On a small tracked machine, an M12 screw pushes the front idler forward to tension the rubber track. This part is the fixed abutment that the screw turns in.

- It stands on the flat top of a steel track beam, 140 mm wide and 4 mm thick.
- The screw runs along the beam, centred on it, 26 mm above its top. A plain M12 nut locks it against the part's rear face.
- Thrust along the screw: up to 4,400 N, when the machine reverses at full torque and the track pulls on both sides of the idler.
- The returning track's guide horns pass 67 mm above the beam.
- Mud, water and grit all year.
- 600 a year.

The screw's thrust tries to fold the part over at its foot: 4,400 N × 26 mm = 114 N m. The part also needs enough depth for an M12 thread. A 12 mm S235 plate standing across the beam does both jobs. It is laser cut, tapped and welded down.

The foot is 56 mm wide, which gives 114,000 / (56 × 12² / 6) = 85 MPa, well under the 235 MPa yield. The thread is one diameter long. Higher up the moment falls, so the sides taper to 40 mm at the top.

At 46 mm high, the plate keeps 20 mm of height above the screw's axis and stays 21 mm below the horns. The top corners are rounded to 10 mm. A thinner plate with a welded nut would save little steel and add a part to line up.

The part in FreeCAD (millimetres):

```python
"""Tension lug, drawn lying flat: x runs across the beam, y up from the beam's top, z forward from the lug's rear face. BEAM_TOP and PUSH_Z are heights above the ground."""

import FreeCAD as App
import Part
from FreeCAD import Vector

BEAM_TOP = 144
LUG_T = 12
PUSH_Z = 170

hole_y = PUSH_Z - BEAM_TOP
top = hole_y + 20

outline = Part.makePolygon([
    Vector(28, 0, 0),
    Vector(20, top, 0),
    Vector(-20, top, 0),
    Vector(-28, 0, 0),
    Vector(28, 0, 0),
])
lug = Part.Face(outline).extrude(Vector(0, 0, LUG_T))

# the two upright edges at the top corners
corners = [e for e in lug.Edges
           if abs(e.CenterOfMass.y - top) < 0.01 and abs(e.CenterOfMass.z - LUG_T / 2) < 0.01]
lug = lug.makeFillet(10, corners)

lug = lug.cut(Part.makeCylinder(12 / 2, LUG_T + 2, Vector(0, hole_y, -1)))  # M12

result = lug
Part.show(result)
```
